Job: the removable rear panel of a robot's upper housing. Behind it are a pump and valve that the customer's workshop must reach with hand tools; the panel has to come off backward without disturbing the housing.

Datum: x from the robot's middle, y backward, z from the ground. It stands on a plate whose top is at z = 343, with M4 threads at x = ±56, y = 179. Two M4 button heads, 7.6 mm across, stand 2.2 mm high on this plate at x = ±75, y = 198, and stay there. The housing's top has its underside at z = 490. Two M5 screws come down through it at x = ±55, y = 79, and also hold the rear edge of a beam for two light spray barrels. The cheeks' inner faces lean from x = ±99 at the foot to ±77 at the top; their rear edges run through (y, z) = (170, 346), (153, 405), (97, 487).

A removable canister stands behind, its front face at y = 174. Its runners start at y = 191 and hold its floor at z = 346; the floor's edges are rounded by 14 mm. Rain and spilt disinfectant. 300 a year.

To draw off backward, the panel may hook behind nothing. So both its ends are flat flanges that slide: a lip under the housing's top and a foot on the plate. Four screws from above hold it.

It is 2 mm 5052, laser-cut and folded, with powder coating against the disinfectant. The wall follows the cheeks' rear edges to about 3 mm, with a bend at z = 405. Its sides stay at least 0.6 mm off the cheeks' inner faces so that it does not scrape; near the top the gap opens to 3.4 mm, as the lip must clear the inside of the housing's bend.

The lip is about 27 mm deep and has holes for two pressed-in M5 nuts. A loose nut there could not be held from outside. The foot turns backward and ends at y = 187, 4 mm short of the canister's runners. It is narrowed to x = ±66 so that it slides out between the button heads at ±75, with 5 mm to spare on each side; beside it the wall ends at about z = 347 and passes over them. That still leaves 10 mm beside its screws at ±56. Those screws lie under the canister's front edge, so the canister must come off first; that is acceptable, as its hose has to be parted anyway.

The model, in CadQuery:

```python
"""Hood rear. The service panel for pump and valve: with the tank off and four screws out, it draws off backward."""

import cadquery as cq

SIDES = (1, -1)
LEFT = (1, 0, 0)
THIN = 2
THICK = 3
CLEAR = {3: 3.4, 4: 4.5, 5: 5.5, 6: 6.6}  # clearance holes
CLINCH = {3: (4.2, 6.3, 1.5), 4: (5.4, 7.9, 2), 5: (6.4, 8.7, 2), 6: (8.7, 11, 4)}  # hole, body, height
HULL_Y = 212
DECK_Z = 340
HOOD_Z = 493
HOOD_TOP_X = 80
HOOD_FOOT_X = 102
HOOD_REAR = [(170, DECK_Z), (153, 405), (97, HOOD_Z)]
REAR_FOOT = (187, 66)
CHEEK_LEAN = (HOOD_FOOT_X - HOOD_TOP_X) / (HOOD_Z - DECK_Z - THICK)
PANEL_SCREWS = [(s * 55, 79) for s in SIDES]
CRADLE_SCREWS = [(s * 56, 179) for s in SIDES]  # they also hold the foot of the hood's rear panel


def drill(places, d):
    return cq.Workplane("XY").pushPoints(places).circle(d / 2).extrude(HOOD_Z)


def both_halves(points):
    return [(-x, y) for x, y in points[::-1]] + points


def folded(points, t, half_width):
    """A folded sheet whose section lies to the left of a line through points."""
    line = [cq.Vector(y, z, 0) for y, z in points]
    ways = [(b - a).normalized() for a, b in zip(line, line[1:])]
    lefts = [cq.Vector(-way.y, way.x, 0) for way in (ways[0], *ways, ways[-1])]
    other = [p + (a + b) * (t / (1 + a.dot(b))) for p, a, b in zip(line, lefts, lefts[1:])]
    section = [(p.x, p.y) for p in line + other[::-1]]
    body = cq.Workplane("YZ").polyline(section).close().extrude(half_width, both=True)
    for k in range(1, len(line) - 1):
        outer, inner = (line[k], other[k]) if ways[k - 1].cross(ways[k]).z > 0 else (other[k], line[k])
        for corner, radius in ((inner, t), (outer, 2 * t)):
            body = body.edges(cq.selectors.NearestToPointSelector((0, corner.x, corner.y))).fillet(radius)
    return body


def on_line(a, b, z):
    return a[0] + (b[0] - a[0]) * (z - a[1]) / (b[1] - a[1])


def inside(z):
    return HOOD_TOP_X + (HOOD_Z - z) * CHEEK_LEAN - THICK - 0.6


# a lip under the hood's top, and a foot that turns outward on the height of seat
foot, knee, top = HOOD_REAR
seat, under = DECK_Z + THICK, HOOD_Z - THICK
line = [
    (REAR_FOOT[0], seat + THIN),
    (on_line(foot, knee, seat + THIN), seat + THIN),
    knee,
    (on_line(knee, top, under), under),
    (71.5, under),
]
side = [
    (inside(seat + 8), seat),
    (inside(seat + 8), seat + 8),
    (inside(knee[1] + 3), knee[1] - 3),
    (inside(knee[1] + 3), knee[1] + 3),
    (inside(under) - 2, under - 6),
    (inside(under) - 2, HOOD_Z),
]
outline = cq.Workplane("XZ").polyline(both_halves(side)).close().extrude(HULL_Y, both=True)

# gaps beside the foot
wall = cq.Plane(origin=(0, *line[1]), xDir=LEFT, normal=(0, foot[1] - knee[1], knee[0] - foot[0]))
gaps = (
    cq.Workplane(wall)
    .pushPoints([(s * (REAR_FOOT[1] + HOOD_FOOT_X) / 2, -3.5) for s in SIDES])
    .rect(HOOD_FOOT_X - REAR_FOOT[1], 13)
    .extrude(25, both=True)
)

result = (
    folded(line, THIN, HOOD_FOOT_X)
    .intersect(outline)
    .cut(gaps)
    .cut(drill(PANEL_SCREWS, CLINCH[5][0]))
    .cut(drill(CRADLE_SCREWS, CLEAR[4] + 0.5))
)
```
